Motor torque enters a planetary reducer through this gear, at up to 8 N m and 3,000 rpm in both directions. It stands on the end face of an input hub, taken as z = 0, which has an 8 mm bore that opens after 12 mm into the motor shaft's 14 mm bore, and a cross hole for a 3 mm pin at z -7.5; above, three planets of 27 teeth, module 0.6 and 10 mm width, centred at z 6 and 13.5 mm from the axis, must turn five times slower about it than the gear does, inside a fixed ring of 72 teeth. The planetary meshes may add 1.4 arcmin of lost motion at a table that turns three times slower than the planets' carrier. It runs in grease, and 400 are required each year.

A 5:1 step with a ring of 72 teeth gives 72 / (5 - 1) = 18 teeth. Three planets share 8 N m at a pitch radius of 5.4 mm, 494 N each, and the flanks see about 1,300 MPa. The gear is therefore hobbed in 16MnCr5 and case-hardened on the teeth.

The 1.4 arcmin allow 0.016 mm of backlash in each mesh, so the teeth are drawn 0.008 mm thinner. Hobbing alone doesn't hold that. The teeth can be cut thinner by the 0.004 mm or so that they swell in the quench, but the pitch and runout errors of hobbing and hardening remain. The hardened flanks must be ground to DIN 3962 grade 5, with 0.03 mm left on each for it and a case 0.15 mm deep. The shop's hob cuts the finished form and leaves nothing to grind, so a pre-grinding hob is needed. The shop has no gear grinder either, so the grinding has to go to a firm that has one.

It is 12 mm wide, 1 mm more than the planets at each end, so they stay in full mesh if they float.

Gear and shank are one piece, since a bore would leave little under roots of 9.3 mm. The shank is 8.02 mm, a press fit in the hub, and lies below the roots, so the hob runs out freely. It is 11 mm long and stops 1 mm short of the motor shaft's bore. The 3 mm cross hole secures the torque when the drive reverses. It is also the weakest section, estimated at 230 MPa at peak and still to be tested.

The part in build123d (millimetres):

```python
"""Sun."""

import math
from build123d import *

EDGE = 0.5
TIGHT = 0.02
PRESSURE_ANGLE = 20
STAGE_MODULE = 0.6
SUN_TEETH = 18
STAGE_BACKLASH = 0.008
SUN_W = 12
SUN_SHANK_D = 8
SUN_SHANK_L = 11
CROSS_PIN_D = 3
BALL_W = 12
BODY_L = 36
ADAPTER_H = 31.5
HUB_COLLAR_H = 6
Z_PLANETS = ADAPTER_H + BODY_L / 2
Z_SUN = Z_PLANETS - SUN_W / 2
Z_INPUT_BEARING = 21
Z_CROSS_PIN = Z_INPUT_BEARING + BALL_W + HUB_COLLAR_H / 2


def tip_d(module, teeth):
    return module * (teeth + 2)


SUN_OUTSIDE = [(SUN_SHANK_D + TIGHT, -SUN_SHANK_L, EDGE), (SUN_SHANK_D + TIGHT, 0), (tip_d(STAGE_MODULE, SUN_TEETH), 0), (tip_d(STAGE_MODULE, SUN_TEETH), SUN_W, EDGE)]


def chamfered(corners):
    """The (radius, z) points of a closed contour, with its chamfers cut."""
    points = []
    for k, (d, z, *size) in enumerate(corners):
        if not size:
            points.append((d / 2, z))
            continue
        for other in (corners[k - 1], corners[(k + 1) % len(corners)]):
            dr, dz = (other[0] - d) / 2, other[1] - z
            share = size[0] / math.hypot(dr, dz)
            points.append((d / 2 + share * dr, z + share * dz))
    return points


def half_section(outside, inside=None):
    """The sketch that a turned piece is revolved from."""
    inside = inside or [(0, outside[0][1]), (0, outside[-1][1])]
    with BuildSketch(Plane.XZ) as sketch:
        Polygon(*chamfered([*outside, *inside[::-1]]), align=None)
    return sketch.sketch


def radial(angle, radius, z):
    """A place on a round face, with its z axis pointing outward."""
    return Rot(0, 0, angle) * Pos(radius, 0, z) * Rot(0, 90, 0)


def half_tooth(module, teeth, backlash, r):
    """Half the angle that an involute tooth fills at radius r, in radians."""
    alpha = math.radians(PRESSURE_ANGLE)
    at_r = math.acos(min(1, module * teeth / 2 * math.cos(alpha) / r))
    return (math.pi * module / 2 - backlash) / (module * teeth) + math.tan(alpha) - alpha - math.tan(at_r) + at_r


def tooth_gaps(module, teeth, backlash):
    """The gaps of a spur gear that has a tooth on +x."""
    pitch_r = module * teeth / 2
    start = max(pitch_r - module, pitch_r * math.cos(math.radians(PRESSURE_ANGLE)))
    radii = [start + (pitch_r + 1.2 * module - start) * (k / 6) ** 2 for k in range(7)]
    flank = [(r, math.pi / teeth - half_tooth(module, teeth, backlash, r)) for r in radii]
    left, right = ([(r * math.cos(a), side * r * math.sin(a)) for r, a in flank] for side in (1, -1))
    with BuildSketch(mode=Mode.PRIVATE) as gap:
        with BuildLine():
            Spline(*left)
            Line(left[-1], right[-1])
            Spline(*right)
            ThreePointArc(left[0], (pitch_r - 1.25 * module, 0), right[0])
        make_face()
    with BuildSketch() as gaps:
        with PolarLocations(0, teeth, 180 / teeth):
            add(gap.sketch)
    return gaps.sketch


with BuildPart() as sun:
    revolve(half_section(SUN_OUTSIDE), Axis.Z)
    extrude(tooth_gaps(STAGE_MODULE, SUN_TEETH, STAGE_BACKLASH), SUN_W, dir=(0, 0, 1), mode=Mode.SUBTRACT)
    with Locations(radial(0, 0, Z_CROSS_PIN - Z_SUN)):
        Hole(CROSS_PIN_D / 2)

result = sun.part
```
